- One of two blades on a drone rotor that turns anticlockwise seen from above; 80,000 a year.
- Datum: pivot axis, z = 0 on top of the motor bell, blade along +x. The shaft is 6.15 mm behind the pivot. The bell is 18 mm across, so it ends 2.85 mm ahead of the pivot.
- Pivot: a screw with a shoulder 2.2 mm across and 1.95 high, under a 3 mm head. The blade must swing freely on it, so that it folds and gives way in a crash.
- Speed about 8,400 rpm in hover and 11,600 at most. Lift 0.2 N in hover, 0.38 N at full speed.
- A body corner stands 63 mm from the shaft at blade level. The nose comes within 3.0 mm below z = 0, from 55 mm out, and a resting tip may not touch it.
- Dry air, 5 to 40 °C.

Lift favours a long blade. The tip lies 52 mm from the pivot, 58 from the shaft, and passes the body corner with 5 mm to spare.

Unfilled nylon, injection moulded, is tough enough for crashes and fills a trailing edge of 0.3 mm. The blade weighs about 0.65 g with its centre 26 mm from the shaft, so it pulls with 25 N at 11,600 rpm. The eye is 1.8 mm thick and bears 25 / (2.2 x 1.8) = 6.3 MPa on the shoulder.

That thickness leaves 0.15 mm under the screw's head, and the bore is 2.3 mm, so the blade stays free when the screw is tight. The head sinks into a counterbore.

The play lets a resting tip droop by an estimated 1.8 mm. The blade therefore rises 1° from its root, which leaves about 0.9 mm over the nose.

The chord is greatest near the root, 13.5 mm, and tapers outward. The pitch falls from about 16° to 10° at the tip, where the air meets the blade faster.

CAD program (build123d, mm):

```python
"""Blade CCW."""

import math
from functools import cache
from build123d import *

RUNNING, SLIP = 0.2, 0.1  # play of moulded fits
DRAFT = 0.7
BOSS_DRAFT = 0.8
ROOT_R, ROOT_L, ROOT_T, ROOT_BLEND = 3.1, 8.6, 2.5, 0.6
ROOT_PLAY = 0.15  # under the screw's head: a tip droops 1.8 at rest
SHOULDER_D = 2.2
SHOULDER_L = 1.95
HEAD_D = 3
BLADE_ROWS = [(1.5, -2, 2, 1.4, 1.5, 0, 1.5), (5, -4, 3.5, 1, 1.8, 0.1, 1.5), (8.5, -6.1, 5.1, 0.1, 2.1, 0.3, 1.5), (12, -7.3, 5.8, -1, 2.3, 0.45, 1.45),
              (15.5, -7.1, 5.7, -1.5, 2.3, 0.5, 1.4), (28, -5.5, 5.15, -1.55, 1.6, 0.4, 1.2), (40, -3.95, 4.6, -1.3, 0.85, 0.3, 1.05),
              (52.5, -2.35, 4.1, -1.1, 0.1, 0.2, 0.9)]  # x, trailing and leading y, trailing and leading z, camber, thickness
BLADE_RUNS = (BLADE_ROWS[:5], BLADE_ROWS[4:])  # the flaring root and the tapering span
AEROFOIL = [(0.02, 0.42), (0.1, 0.8), (0.3, 1), (0.55, 0.92), (0.8, 0.65)]  # share of the chord from the nose, share of the thickness
BLADE_L, BLADE_TIP_R, BLADE_EDGE = 52, 2.3, 0.3
BLADE_CONE = 1  # degrees up from the root, so that the front tips clear the nose by 0.9 when they droop


def outline(corners, level=0.0, inset=0.0):
    """A level sketch through corners (a, b), or (a, b, bow) where the next side bulges outward; level may depend on a."""
    points = [Vector(*c[:2]) for c in corners]
    sides = list(zip(points, points[1:] + points[:1]))
    turn = math.copysign(1, sum(p.cross(q).Z for p, q in sides))
    outs = [(q - p).normalized().cross(Vector(0, 0, turn)) for p, q in sides]
    chords = [(q - p).length for p, q in sides]
    points = [p - (a + b) * (inset / (1 + a.dot(b))) for p, a, b in zip(points, outs[-1:] + outs, outs)]
    up = lambda p: p + Vector(0, 0, level(p.X) if callable(level) else level)
    return Face(Wire([Edge.make_three_point_arc(up(p), up((p + q) / 2 + out * c[2] * (q - p).length / chord), up(q)) if len(c) > 2 and c[2] else Edge.make_line(up(p), up(q))
                      for p, q, out, c, chord in zip(points, points[1:] + points[:1], outs, corners, chords)]))


def eased(corners, r):
    """The same run of convex corners, with all but the first and the last rounded."""
    points, rounded = [Vector(*c) for c in corners], []
    for before, p, after in zip(points, points[1:], points[2:]):
        a, b = (before - p).normalized(), (after - p).normalized()
        half = math.radians(a.get_angle(b) / 2)
        start, end = p + a * (r / math.tan(half)), p + b * (r / math.tan(half))
        rounded += [(start.X, start.Y, r * (1 - math.sin(half))), (end.X, end.Y)]
    return [corners[0], *rounded, corners[-1]]


def taper(height, draft=DRAFT):
    return abs(height) * math.tan(math.radians(draft))


def prism(corners, start, end, inset=0.0, draft=DRAFT, plane=Plane.XY, mode=Mode.ADD, true_at=None):
    """Extrudes an outline from start to end, narrowing by the draft; it has its drawn size at true_at, or at start."""
    solid = extrude(outline(corners, start, inset), end - start, dir=(0, 0, 1), mode=Mode.PRIVATE).solid()
    if draft:
        walls = [f for f in solid.faces() if f.bounding_box().size.Z > abs(end - start) / 2]
        solid = solid.draft(walls, Plane.XY.offset(start if true_at is None else true_at), math.copysign(1, end - start) * draft)
    return feature([plane.location * solid], mode)


def posts(places, d, start, end, draft=BOSS_DRAFT, plane=Plane.XY, mode=Mode.ADD):
    """Round bosses or cored holes, d across at start and narrowing toward end."""
    height, solids = abs(end - start), []
    for a, b in places:
        base = Plane((a, b, start), (1, 0, 0), (0, 0, end - start))
        solid = Solid.make_cone(d / 2, d / 2 - taper(height, draft), height, base) if draft else Solid.make_cylinder(d / 2, height, base)
        solids.append(plane.location * solid)
    return feature(solids, mode)


def feature(solids, mode):
    if mode != Mode.PRIVATE:
        add(solids, mode=mode)
    return solids[0] if len(solids) == 1 else Compound(solids)


CUT, KEEP, TOOL = Mode.SUBTRACT, Mode.INTERSECT, Mode.PRIVATE


def on_camber(row, share, lift=0.0):
    """A point of a section's camber line, at a share of the chord from the nose."""
    x, y0, y1, z0, z1, camber, _ = row
    return Vector(x, y1 + (y0 - y1) * share, z1 + (z0 - z1) * share + 4 * camber * share * (1 - share) + taper(x - BLADE_ROWS[0][0], BLADE_CONE) + lift)


def blade_section(row):
    """An aerofoil with a round nose and a thin trailing edge."""
    halves = [(share, part * row[-1] / 2) for share, part in AEROFOIL] + [(1, BLADE_EDGE / 2)]
    run = [*halves[::-1], (0, 0), *((share, -half) for share, half in halves)]
    skin = Edge.make_spline([on_camber(row, *point) for point in run], parameters=[1 - math.copysign(math.sqrt(share), half) for share, half in run])
    return Face(Wire([skin, Edge.make_line(skin @ 1, skin @ 0)]))


@cache
def make_blade_ccw():
    """The pivot is the origin, on the bell's top; the leading edge lies toward +y."""
    _, y0, y1, *_ = BLADE_ROWS[-1]
    with BuildPart() as blade:
        for rows in BLADE_RUNS:
            loft([blade_section(row) for row in rows])
        prism(eased([(0, y0 - 8), (BLADE_L, y0 - 0.1), (BLADE_L, y1 + 0.1), (0, y1 + 3.2)], BLADE_TIP_R), -5, 5, draft=0, mode=KEEP)
        with BuildSketch(Plane.XY.offset(ROOT_PLAY / 2)):
            Ellipse(ROOT_L, ROOT_R)
            split(bisect_by=Plane.YZ)
            Circle(ROOT_R)
        root = extrude(amount=ROOT_T, mode=TOOL)
        add(root.fillet(ROOT_BLEND, root.edges().group_by(Axis.Z)[-1]))
        posts([(0, 0)], SHOULDER_D + SLIP, -1, 4, draft=0, mode=CUT)
        posts([(0, 0)], HEAD_D + RUNNING + 0.1, SHOULDER_L - ROOT_PLAY / 2, 4, draft=0, mode=CUT)
    return blade.part


result = make_blade_ccw()
```
